This part houses an oil-applied clutch and carries 200 N m from a hub to toothed plates, at up to 7,000 rpm and 1.5 MPa, in a 130 mm casing bore with at least 1.5 mm of air all round. Measured up from the rear plane, the hub has a 45 mm collar up to 4 mm and a 39.96 mm spigot from 4 to 6 mm, needs an oil-tight joint, and is hardened from 14.5 mm; the piston's lip runs in a 110 mm bore from 8 to 11 mm, its back dips to 7 mm at radius 47 mm, and its buffers land at 13 mm, on radius 30.5 mm. The plates lie from 27 to 46 mm, with 32 teeth 7.3 mm wide at radius 58.3 mm and 4.2 mm at 61 mm, and shed cooling oil outward; a snap ring 119.2 mm across and 1.6 mm thick, at 46.7 mm, takes 13.6 kN upward, and 300,000 drums are needed a year.

A closed floor rules out broaching the inner splines, and at 300,000 a year a press tool pays. I draw the drum from 2 mm S355 strip and form the wall into 32 splines, ironed to 1.6 mm. They measure 126 mm over the crests, which leaves 2 mm of air. A 35° cone leads down to the smooth 110 mm bore, where 1.5 MPa gives 1.5 × 55/2 = 41 MPa of hoop stress.

The floor rises in a cone to meet the buffers, which stiffens it against the oil. It sinks again round the hub, so that a weld at the collar stays 8.5 mm from hardened steel. Oil pressure pushes the floor onto that collar.

The ring groove is turned 1 mm deep into the inward splines only. That leaves 0.6 mm of wall there, but the crests keep their full thickness. Sixteen slots, 3.2 × 12.5 mm, in every second crest let the oil out.

CAD program (CadQuery, mm):

```python
"""Drum."""

from math import radians, tan
import cadquery as cq

TEETH = 32
DRUM_T, DRUM_H = 1.6, 51
CREST_R, VALLEY_R, CYLINDER_R = 63, 60.2, 57
FLOOR_T = 2  # floor and cylinder keep the sheet's thickness; the splines are ironed to DRUM_T, which work-hardens them
CREST_W, FLANK, SPLINE_FILLET = 5.9, 30, 0.5
CREST_Z, RUN_OUT = 22, 35  # the splines run out on a cone, down to the narrower cylinder in which the piston slides
STEP_Z = CREST_Z - (CREST_R - CYLINDER_R) * tan(radians(RUN_OUT))
SLOT_W, SLOT_L, SLOT_Z = 3.2, 12.5, 36.3
SLOT_ANGLES = [360 / TEETH * k for k in range(1, TEETH, 2)]  # oil slots in every second crest
FLOOR_Z = 11  # the floor rises in a cone, against the oil pressure
WELL_R, WELL_Z, SEAT_D, SEAT_EDGE = 25.5, 4, 40, 0.5  # and sinks again round the hub, which keeps the weld clear of the hub's hard faces
DRUM_FACE = [(WELL_R, WELL_Z, 3.5), (WELL_R, FLOOR_Z, 2), (35, FLOOR_Z, 5), (47.5, 0, 6), (CYLINDER_R, 0, 6), (CYLINDER_R, STEP_Z, 2),
             (70, STEP_Z + (70 - CYLINDER_R) * tan(radians(RUN_OUT)), 0), (70, 65, 0)]  # corners before splines and trimming: r, z, radius
SEPARATOR_T, CORE_T, LINING_T, PLATES = 3.5, 0.8, 0.4, 3
PAIR_T = SEPARATOR_T + CORE_T + 2 * LINING_T
FLANGE_T = 3.5
PACK_Z, CLEARANCE = 27, 0.9
BACKING_Z = PACK_Z + PLATES * PAIR_T
RING_R = 59.6
RING_T = 1.6
RING_Z = BACKING_Z + FLANGE_T + CLEARANCE
GROOVE_PLAY = 0.1
GROOVE_W, GROOVE_Z = RING_T + GROOVE_PLAY, RING_Z - GROOVE_PLAY


def form(face, inset):
    """The round body that a pressing's face encloses, less inset all over."""
    # the section starts inset behind the axis, so that its inset edge lies on the axis
    corners = [(-inset, face[0][1]), *[(r, z) for r, z, _ in face], (-inset, face[-1][1])]
    outline = cq.Wire.makePolygon([cq.Vector(r, 0, z) for r, z in corners], close=True)
    section = cq.Face.makeFromWires(outline)
    for r, z, radius in face:
        if radius:
            corner = min(section.Vertices(), key=lambda v: (v.Center() - cq.Vector(r, 0, z)).Length)
            section = section.fillet2D(radius, [corner])
    wire = section.outerWire()
    if inset:
        wire = wire.offset2D(-inset, "intersection")[0]
    return cq.Workplane("XZ").newObject([wire]).toPending().revolve(360, (0, 0, 0), (0, 1, 0))


def drum_form(inset, floor_inset):
    """The drum's outside (insets 0) or inside (insets DRUM_T and FLOOR_T), before trimming."""
    crest, valley = CREST_R - inset, VALLEY_R - inset
    tip, spread = CREST_W / 2 - inset * tan(radians(45 - FLANK / 2)), 4 * tan(radians(FLANK))
    star = (
        cq.Sketch()
        .circle(valley)
        .parray(crest, 0, 360, TEETH)
        .polygon([(-4, -tip - spread), (0, -tip), (0, tip), (-4, tip + spread), (-4, -tip - spread)])
        .reset()
        .clean()
        .vertices()
        .fillet(SPLINE_FILLET)
        .reset()
    )
    return (
        cq.Workplane("XY", origin=(0, 0, -1))
        .placeSketch(star)
        .extrude(DRUM_H + 10)
        .intersect(form(DRUM_FACE, floor_inset))
    )


trim = cq.Workplane("XY", origin=(0, 0, DRUM_H)).circle(80).extrude(20)
seat = (
    cq.Workplane("XZ")
    .polyline([
        (0, WELL_Z),
        (SEAT_D / 2 + SEAT_EDGE, WELL_Z),
        (SEAT_D / 2, WELL_Z + SEAT_EDGE),
        (SEAT_D / 2, WELL_Z + 2 * FLOOR_T),
        (0, WELL_Z + 2 * FLOOR_T),
    ])
    .close()
    .revolve(360, (0, 0, 0), (0, 1, 0))
)
groove = cq.Workplane("XY", origin=(0, 0, GROOVE_Z)).circle(RING_R).extrude(GROOVE_W)
slot = cq.Workplane("YZ", origin=(VALLEY_R, 0, SLOT_Z)).slot2D(SLOT_L, SLOT_W, 90).extrude(5)
slots = cq.Compound.makeCompound([slot.rotate((0, 0, 0), (0, 0, 1), a).val() for a in SLOT_ANGLES])

drum = (
    drum_form(0, 0)
    .cut(drum_form(DRUM_T, FLOOR_T))
    .cut(trim)
    .cut(seat)
    .cut(groove)
    .cut(cq.Workplane(obj=slots))
)

result = drum
```
